- Holds the two ball bearings on which a desk robot's neck turns.
- Datum: the turning axis, heights from the desk.
- Bearings 25 × 37 × 7 mm, at heights 45 to 52 and 54 to 61. Their inner rings are pressed on the shaft against a 2.00 mm spacer. The outer rings must go in by hand, so that no pressing force crosses the balls.
- It drops from above into a plastic mount with a 42.2 mm bore and a flat seat at height 48, with room for 60 mm across. M3 threads in the seat at radius 26, at 45° and every 90°.
- Load: up to 2.9 N m of tilting moment if someone holds the base while a drive stalls. Slow turning, ±90°.
- Clean indoor air. 50 a year.

With bearing middles only 9 mm apart, 2.9 N m becomes 320 N on each, and any slack at the seats shows as a nodding neck. A printed seat wouldn't hold hundredths of a millimetre, so this is turned from 6061 bar.

Both seats are 37.02 mm, ±0.008: a sliding fit with little rock. Between them stands a rib of 34 mm bore. If it were as thick as the 2.00 mm spacer or thicker, the outer rings could be forced apart and load the balls, so it is 1.95 mm and leaves 0.05 mm of end play. The drawing must hold the rib to ±0.02 mm, which keeps the play between 0.03 and 0.07 mm: at a general ±0.1 mm it could come out at 2.05 mm, thicker than the spacer.

The barrel is 42 mm outside, which leaves a 2.5 mm wall and enters the mount's bore with 0.1 mm a side. A flange 59 mm across and 3 mm thick rests on the seat and takes four 3.4 mm holes, drilled after turning. Small chamfers lead the bearings in.

CAD program (CadQuery, mm):

```python
"""Bearing housing."""

import math
import cadquery as cq

LEAD_IN = 0.4
M3_CLEAR = 3.4
YAW_SEAT = 37
YAW_WIDTH = 7
SEAT_PLAY = 0.02
END_PLAY = 0.05
YAW_LOWER_Z, YAW_UPPER_Z = 45, 54
SEAT_SHOULDER_D = 34
BARREL_D, FLANGE_D, FLANGE_Z, FLANGE_T, COLUMN_R = 42, 59, 48, 3, 26
YAW_TOP = YAW_UPPER_Z + YAW_WIDTH


def polar(radius, angle):
    return radius * math.cos(math.radians(angle)), radius * math.sin(math.radians(angle))


def circle_of(radius, count, start=0):
    return [polar(radius, start + 360 * k / count) for k in range(count)]


COLUMNS = circle_of(COLUMN_R, 4, 45)

barrel, seat, shoulder, c = BARREL_D / 2, (YAW_SEAT + SEAT_PLAY) / 2, SEAT_SHOULDER_D / 2, LEAD_IN
lower_seat = YAW_LOWER_Z + YAW_WIDTH + END_PLAY
housing = (
    cq.Workplane("XZ")
    .polyline([
        (seat + c, YAW_LOWER_Z), (barrel - c, YAW_LOWER_Z), (barrel, YAW_LOWER_Z + c), (barrel, FLANGE_Z), (FLANGE_D / 2, FLANGE_Z), (FLANGE_D / 2, FLANGE_Z + FLANGE_T),
        (barrel, FLANGE_Z + FLANGE_T), (barrel, YAW_TOP - c), (barrel - c, YAW_TOP), (seat + c, YAW_TOP), (seat, YAW_TOP - c), (seat, YAW_UPPER_Z), (shoulder, YAW_UPPER_Z),
        (shoulder, lower_seat), (seat, lower_seat), (seat, YAW_LOWER_Z + c),
    ])  # seats of two 6805 bearings
    .close()
    .revolve(360, (0, 0, 0), (0, 1, 0))
    .copyWorkplane(cq.Workplane("XY", origin=(0, 0, FLANGE_Z + FLANGE_T)))
    .pushPoints(COLUMNS)
    .hole(M3_CLEAR)
)

result = housing
```
